Wire leaves a spool on a robot's turret and enters a flexible conduit. This part holds the conduit's end in line with the wire. Take the spool axle as origin, z outward from the face of the 50 mm wide post that carries it, and x along the wire's run.

- The part lies on the post. An M10 screw through the origin clamps it under the axle's 44 mm steel foot. A 6 mm pin in the foot, at x 15, y 0, stops the axle turning.
- Two M6 threads in the post lie 42 and 66 mm from the axle, at bearing 184°.
- A spool guard rests on the part, which must be flat out to a 172 mm radius.
- An insulating plate, 76 mm along z by 58 mm along y, faces +x with its back at x 249, centred on y −142, z 90. Two M5 screws hold it, at y −124, z 64 and y −160, z 116.
- The conduit's nut behind that plate is live, 21 mm across corners. Leave 4 mm of air round it.
- A snagged conduit may pull 100 N any way, at the point where it leaves its end fitting, x 355.

Needed: 800 yearly.

The conduit end sits 287 mm from the axle and 90 mm off the post, facing along the wire. One flat blank with a single right-angle bend reaches it, so I laser-cut and bend it, then powder coat it.

The worst pull is nearly square to the flat, leaning toward the axle. It acts at the fitting's end, 360 mm out from the edge of the axle's foot and 87 mm above the middle of the sheet. The lever is thus 370 mm, giving 37 N m. Where the arm is about 68 mm wide, 6 mm sheet has a section modulus of 410 mm³, so it sees 90 MPa and the tip moves about 5 mm. At 3 mm thick the stress would be four times that and the movement eight times. S355 leaves ample margin against a permanent bend.

The inside bend radius is 10 mm, and the bend starts well outside the guard. The upright is 60 mm wide and ends level with the insulating plate, backing it out to its edges. Its 30 mm eye leaves 4.5 mm round the live nut. The plate's screws thread straight into the 6 mm steel.

CAD program (CadQuery, mm):

```python
"""Guide arm."""

import math
import cadquery as cq


def polar(radius, angle, centre=(0, 0)):
    return (centre[0] + radius * math.cos(math.radians(angle)), centre[1] + radius * math.sin(math.radians(angle)))


CLEAR = {3: 3.4, 4: 4.5, 5: 5.5, 6: 6.6, 8: 9, 10: 11}
POST_SEAT = -80
POST_ANGLE = 52
SPOOL_WIDTH = 100
SPOOL_BACK = -140
POST_THICK = 20
GUIDE_SHEET = 6
GUIDE_BEND = 10
GUIDE_ANGLE = 48
GUIDE_AT = (249, -142)
GUIDE_HALF = 30
GUIDE_EYE = 30
GUIDE_TIP = 38
GUIDE_SCREWS, GUIDE_PAD_SCREWS = [polar(r, POST_ANGLE - GUIDE_ANGLE + 180) for r in (42, 66)], [(-26, -18), (26, 18)]
WIRE_PLANE = SPOOL_BACK - SPOOL_WIDTH / 2
GUIDE_HIGH = POST_SEAT - POST_THICK - WIRE_PLANE
AXLE_PIN = 6
AXLE_PIN_AT = 15


def guide_arm_corners(end):
    """The arm's outline up to the line x = end."""
    u, v = GUIDE_AT
    return [(-82, -28, 10), (-10, -34, 30), (u - 40, v - GUIDE_HALF, 30), (end, v - GUIDE_HALF, 0), (end, v + GUIDE_HALF, 0), (u - 26, v + GUIDE_HALF, 20), (16, 32, 30), (-82, 18, 10)]


t, (u, v), over = GUIDE_SHEET, GUIDE_AT, GUIDE_SHEET + GUIDE_BEND
corners = guide_arm_corners(u - over)

web = cq.Workplane("XY").polyline([c[:2] for c in corners]).close().extrude(t)
for x, y, r in corners:
    if r:
        web = web.edges("|Z").edges(cq.selectors.NearestToPointSelector((x, y, t / 2))).fillet(r)

# The bend and the upright pad
centre = (u - over, over)
pad = (
    cq.Workplane("XZ", origin=(0, v + GUIDE_HALF, 0))
    .moveTo(u - over, 0)
    .threePointArc(polar(over, 315, centre), (u, over))
    .lineTo(u, GUIDE_HIGH + GUIDE_TIP)
    .lineTo(u - t, GUIDE_HIGH + GUIDE_TIP)
    .lineTo(u - t, over)
    .threePointArc(polar(GUIDE_BEND, 315, centre), (u - over, t))
    .close()
    .extrude(2 * GUIDE_HALF)
)

arm = (
    web.union(pad)
    # Axle, its pin and the guide screws
    .copyWorkplane(cq.Workplane("XY"))
    .pushPoints([(0, 0)]).circle(CLEAR[10] / 2).cutThruAll()
    .pushPoints([(AXLE_PIN_AT, 0)]).circle((AXLE_PIN + 0.3) / 2).cutThruAll()
    .pushPoints(GUIDE_SCREWS).circle(CLEAR[6] / 2).cutThruAll()
    # Eye and pad screws
    .copyWorkplane(cq.Workplane("YZ"))
    .pushPoints([(v, GUIDE_HIGH)]).circle(GUIDE_EYE / 2).cutThruAll()
    .pushPoints([(v - b, GUIDE_HIGH + a) for a, b in GUIDE_PAD_SCREWS]).circle(5 / 2).cutThruAll()
)

result = arm
```
